Please design the threaded ring that clamps a chainring on its crank arm. It also houses the spring that takes up the spindle's end play.

z = 0 is the clamped face, inboard positive. The chainring's recess is 47 mm across and 2.8 mm deep; its lobed bore reaches 42 mm. The arm's thread, 1.375 inch x 24, runs from z = -0.2 to -7.5. The spindle passes through: 29.2 mm up to z = 2, widening to 30 mm at z = 3.

A bearing shield has its flat back, 33 mm across, at z = 3.5. Round it a rubber lip, 41.5 mm across, slopes away from z = 3.5 to 4.4. Shield and lip must stay clear. A wave washer and a 0.5 mm shim, both 33.2 mm across, go behind the shield; the washer needs a 1.5 mm gap.

Tightening torque is 47 N m, by hand tool. Salt and spray get in. 20,000 a year.

The spring's stack sets the inside: 1.5 mm of gap and a 0.5 mm shim put the pocket's floor at z = 1.5, in a pocket 33.6 mm across. The top is dished from 39 mm, which keeps it about 0.5 mm off the rubber lip.

The head is 46 mm across, 0.5 mm a side inside the recess, and 3.5 mm high. It clamps the chainring outside the 42 mm lobes. Eight shallow notches in its rim take the tool, since the middle is full.

Torque of 47 N m gives roughly 7 kN of clamp. The thinnest place is the 1.5 mm between the pocket's floor and the thread relief; there 7,000 / (π x 33.6 x 1.5) is about 45 MPa of shear, little for 7075 aluminium. Bending is what counts. The clamp bears some 4.2 mm further out, at the edge of the lobes, with 66 N on each mm round the wall. If the wall bent alone, it would see 66 x 4.2 / (1.5² / 6), about 740 MPa, and 7075 yields at about 500. The head helps as a ring, 4.7 mm wide at a notch and 3 mm high. Fully yielded, it takes 500 x 4.7 x 3² / 4 = 5,300 N mm and the wall 500 x 1.5² / 4 x 16.8 = 4,700 N mm, against a load of 7,000 x 4.2 / 2π = 4,700 N mm. So the ring holds about twofold, but the wall's corners may yield at the first tightening. Before the series, samples must be tightened to 47 N m several times and checked for cracks and a lasting dish in the head. Some must then stay tight in salt spray and be checked again, since 7075-T6 can crack there under lasting tension. About three full turns of thread engage, and threadlocker holds them.

The 29.6 mm bore clears the spindle by 0.2 mm a side. I turn and thread the ring from tube, then mill the notches and have it clear anodised against the salt.

The part in CadQuery (millimetres):

```python
"""Lockring."""

import cadquery as cq

IN = 25.4
ARM_AT = {"left": 39, "right": 43}  # from the middle of the frame
LOCK_THREAD = 1.375 * IN
LOCK_L, LOCK_BORE = 4.8, 29.6
LOCK_NECK_D, LOCK_NECK_W, LOCK_POCKET_D = 33.6, 1, 33.6
LOCK_D, LOCK_T, LOCK_DISH_D = 46, 3.5, 39
NOTCHES = 8
NOTCH_R = 2.5
NOTCH_DEPTH = 1.5
SHIELD_T = 2
SHIM_T = 0.5
WAVE_GAP = 1.5
SHELL_W = 68
COLLAR_Z = SHELL_W / 2 + SHIELD_T
RECESS_Z = 3.5
CHAMFER = 0.5


def turned(*section):
    """A section of (radius, z) points, revolved."""
    return cq.Workplane("XZ").polyline(section).close().revolve(360, (0, 0, 0), (0, 1, 0))


def screw_outside(thread, length, neck_d, neck_w, head_d, head_h):
    """From the tip over thread, relief and head; z = 0 under the head."""
    r, neck, head = thread / 2, neck_d / 2, head_d / 2
    return [(neck, -length), (r, r - neck - length), (r, -neck_w), (neck, -neck_w), (neck, 0), (head, 0), (head, head_h - CHAMFER), (head - CHAMFER, head_h)]


SHIM_Z = -COLLAR_Z - WAVE_GAP - SHIM_T
LOCK_Z = RECESS_Z - ARM_AT["right"]


def lockring_inside():
    """A dish that clears the lip, the pocket for wave washer and shim, and the bore."""
    pocket, floor = LOCK_POCKET_D / 2, SHIM_Z - LOCK_Z
    return [(LOCK_DISH_D / 2, LOCK_T), (pocket, LOCK_T - CHAMFER), (pocket, floor), (LOCK_BORE / 2, floor), (LOCK_BORE / 2, -LOCK_L)]


ring = turned(*screw_outside(LOCK_THREAD, LOCK_L, LOCK_NECK_D, LOCK_NECK_W, LOCK_D, LOCK_T), *lockring_inside())
notches = (
    cq.Workplane("XY")
    .polarArray(LOCK_D / 2 - NOTCH_DEPTH + NOTCH_R, 0, 360, NOTCHES)
    .circle(NOTCH_R)
    .extrude(2 * LOCK_T, both=True)
)

result = ring.cut(notches)
```
